This part joins a toy truck's rear wheel to its axle and sets how far out the wheel stands. Measure from the wheel's inboard face, outboard positive.

- Axle: 2.0 mm steel rod, ending at +3.0. The factory presses the hub on, and the rod's end must set its depth.
- Wheel: a socket of 4.9 mm with one flat 2.05 mm from the axis, both sizes taken at 0 and drawn in by 0.7° a side toward the ledge. A ledge at +9.35 faces outboard, into a 6.2 mm chamber that ends at +11.5.
- Body: the bearing's face is at −8.85; leave 0.3 mm to it. As the axle is pushed up into the body, a brow 3.2 mm above the axle's running height should stop the hub after 0.1 mm.

A child clicks the wheel on and can pinch it free again with tweezers. Loads are 18 N across the wheel, at +7.75, and 2 mN m of torque. We build 200,000 a year.

Acetal runs well against the body's plastic and springs back after a snap, so the hub is one moulding.

The collar is 6.2 mm across, which meets the brow after 0.1 mm, and 8.55 mm long, which leaves 0.3 mm to the bearing. The bore is blind, so the rod bottoms at +3 and sets the depth. It grips over 6 mm with 0.05 mm of interference; toward its mouth it opens to about 3 mm, which keeps the collar's wall near 1.5 mm. Under 18 N the grip's peak pressure is about 13 MPa.

The peg is 4.8 mm with one flat for the torque. A 2.2 mm slot from +4.1 splits its end into two fingers with square barbs that lap the ledge by 0.35 mm. Each finger is a segment of a round, 1.25 mm thick, whose outer face lies 0.74 mm from its neutral axis. The strain as they pass is about 3 × 0.74 × 0.35 / 5.3² = 2.8 %, which acetal bears repeatedly. Long tapers lead them in.

The part in build123d (millimetres):

```python
"""Rear hub."""

from math import radians, tan
from build123d import *

DRAFT = 0.7
LEAN = tan(radians(DRAFT))
WHEEL_W = 15.5
REAR_TRACK = 66
AXLE_D = 2
SEAT_X = 16.4
END_FLOAT = 0.6  # set by the rod's length, since the hubs bottom on its ends
HUB_X = SEAT_X + END_FLOAT / 2
PRESS = 0.05  # interference of the bores on the axles
COLLAR_D, PEG_D, PEG_FLAT, PEG_L, PEG_PLAY = 6.2, 4.8, 2, 11.2, 0.1  # hub with a keyed peg
ROD_DEPTH, HUB_GRIP = 3, 6  # how far the rod reaches into the peg, and the length of its press fit
SPLIT_W, SPLIT_Z = 2.2, 4.1  # the peg's end is split into two sprung fingers
BARB_GRIP = 0.35
BARB_Z = 9.4


def outline(points, radii=()):
    """A sketch through the points; radii pairs a point's index with its corner radius."""
    with BuildSketch() as sketch:
        area = sum(a[0] * b[1] - b[0] * a[1] for a, b in zip(points, [*points[1:], points[0]]))
        Polygon(*(points if area > 0 else points[::-1]), align=None)
        for index, radius in radii:
            fillet(sketch.vertices().sort_by_distance((*points[index], 0))[0], radius)
    return sketch.sketch


def rectangle(u, v, radius=0):
    corners = [(u[0], v[0]), (u[1], v[0]), (u[1], v[1]), (u[0], v[1])]
    return outline(corners, [(k, radius) for k in range(4)] if radius else ())


def about(middle, width):
    return (middle - width / 2, middle + width / 2)


def pad(plan, z0, z1, taper=DRAFT):
    """The plan at z0, drawn in by the draft on its way up or down to z1."""
    with BuildPart() as part:
        extrude(plan, amount=abs(z1 - z0), taper=taper)
        if z1 < z0:
            mirror(about=Plane.XY, mode=Mode.REPLACE)
    return Pos(Z=z0) * part.part


def block(x, y, z):
    return pad(rectangle(x, y), *z, taper=0)


def plate(profile, x):
    """A side profile (y, z) between two upright faces."""
    with BuildPart() as part:
        extrude(Plane.YZ.offset(min(x)) * profile, amount=abs(x[1] - x[0]))
    return part.part


def down(y, z0, z1, way):
    """The two ends of a drafted upright edge that starts at (y, z0); way is the side to which it leans at z1."""
    return [(y, z0), (y + way * abs(z1 - z0) * LEAN, z1)]


def peg(oversize, length):
    """What keys a wheel to its hub: a drafted round with one flat."""
    radius = (PEG_D + oversize) / 2
    with BuildPart() as part:
        Cone(radius, radius - length * LEAN, length, align=(Align.CENTER, Align.CENTER, Align.MIN))
        add(pad(rectangle((-PEG_D, PEG_FLAT + oversize / 2), (-PEG_D, PEG_D)), 0, length), mode=Mode.INTERSECT)
    return part.part


def collar_length(track):
    return (track - WHEEL_W) / 2 - HUB_X


def barb():
    """The head of one of the peg's fingers: square behind, with a long lead-in."""
    radius, flat = (size - BARB_Z * LEAN for size in (PEG_D / 2, PEG_FLAT))
    with BuildPart() as head:
        revolve(Plane.XZ * outline([(0, BARB_Z), (radius, BARB_Z), (radius, BARB_Z + 0.3), (radius - 0.55, PEG_L), (0, PEG_L)]), axis=Axis.Z)
        add(block((-PEG_D, flat), (0, PEG_D), (BARB_Z, PEG_L)), mode=Mode.INTERSECT)
    return Pos(Y=BARB_GRIP + PEG_PLAY / 2) * head.part


track = REAR_TRACK

# The peg stands on z = 0; the collar that sets the track hangs below it. The rod bottoms in the blind bore
length, bore, mouth = collar_length(track), (AXLE_D - PRESS) / 2, ROD_DEPTH - HUB_GRIP
with BuildPart() as part:
    add(peg(0, BARB_Z))
    add(barb())
    add(mirror(barb(), about=Plane.XZ, mode=Mode.PRIVATE))
    add(plate(rectangle(about(0, SPLIT_W), (SPLIT_Z, PEG_L + 1), 0.6), about(0, COLLAR_D)), mode=Mode.SUBTRACT)
    Cylinder(COLLAR_D / 2, length, align=(Align.CENTER, Align.CENTER, Align.MAX))
    room = [(0, -length), *down(bore + 0.6, -length, mouth - 0.6, -1), (bore, mouth), (bore, ROD_DEPTH), (0, ROD_DEPTH)]
    revolve(Plane.XZ * outline(room), axis=Axis.Z, mode=Mode.SUBTRACT)
    chamfer(part.edges().group_by(Axis.Z)[0], 0.3)

result = part.part
```
